This plate ties a 1,275 mm high charging post to its ground base: it joins the post's steel skin, which leaves 237 x 197 mm inside at ground level, and drops over four M12 studs on 154.5 x 114.5 mm centres, held by nuts on 24 mm washers. Measured from the middle, with y to the rear, an 18 mm supply cable rises at x -36, y 35 and two 6 mm data cables at x ±77, y 19, all of which must pass freely. A 500 N shove backwards at the top tips the post about its rear edge, 100 mm behind the middle; the place is wet, and the yearly need is 2,000.

I count only the two front studs against the tipping, 157 mm from the rear edge: 500 x 1,275 / (2 x 157) = 2.03 kN each. Each stud stands 41 mm from two walls, so the corner spans 117 mm diagonally between them. The moment is 2,027 x 117 / 4 = 59 N·m on about 60 mm of net width. In 6 mm plate that gives 165 MPa, below the 235 MPa of S235. In 5 mm it would be about 237 MPa, right at the yield point.

The plate is laser cut, then welded in and coated with the body.

The opening is 165 x 130 mm, which leaves 2.5 mm outside the data cables. With square corners it would swallow the stud holes, so the corners are cut off by 35 mm. That leaves 8.6 mm of steel beside each hole, enough to seat the washer. The holes are 14 mm, to take up the scatter of studs set in the ground.

The model, in build123d:

```python
"""Foot plate."""

from math import atan, degrees, radians, tan
from build123d import *

HEIGHT = 1275
FOOT_W, FOOT_D = 240, 200
TOP_W, TOP_D = 332, 270
SHEET = 1.5  # the post's skin; its bends' inner radius is one thickness
FOOT_T = 6
ANCHOR_PITCH = (154.5, 114.5)  # the ground base's M12 studs
ANCHOR_HOLE = 14
FOOT_OPENING, FOOT_OPENING_CORNER = (165, 130), 35  # for the cables
FLARE = degrees(atan((TOP_W - FOOT_W) / 2 / HEIGHT))
LEAN = degrees(atan((TOP_D - FOOT_D) / HEIGHT))
BACK_Y = FOOT_D / 2
DRAFT = 1


def grid(pitch, rows=2):
    """Two columns of points about the origin."""
    return [(side * pitch[0] / 2, (row - (rows - 1) / 2) * pitch[1]) for row in range(rows) for side in (-1, 1)]


def slope(length, angle=DRAFT):
    return abs(length) * tan(radians(angle))


def outline(corners, radius=0):
    with BuildSketch() as shape:
        Polygon(*corners, align=None)
        if radius:
            fillet(shape.vertices(), radius)
    return shape.sketch


def oblong(xs, ys, radius=0):
    return outline([(xs[0], ys[0]), (xs[1], ys[0]), (xs[1], ys[1]), (xs[0], ys[1])], radius)


def inside_at(z):
    """The room inside the skin at that height."""
    half = FOOT_W / 2 + slope(z, FLARE) - SHEET
    return oblong((-half, half), (SHEET - FOOT_D / 2 - slope(z, LEAN), BACK_Y - SHEET), SHEET + 0.2)


with BuildPart() as plate:
    extrude(inside_at(0), FOOT_T)
    with BuildSketch() as opening:
        Rectangle(*FOOT_OPENING)
        chamfer(opening.vertices(), FOOT_OPENING_CORNER)
        fillet(opening.vertices(), 10)
        with Locations(*grid(ANCHOR_PITCH)):
            Circle(ANCHOR_HOLE / 2)
    extrude(amount=FOOT_T, mode=Mode.SUBTRACT)

result = plate.part
```
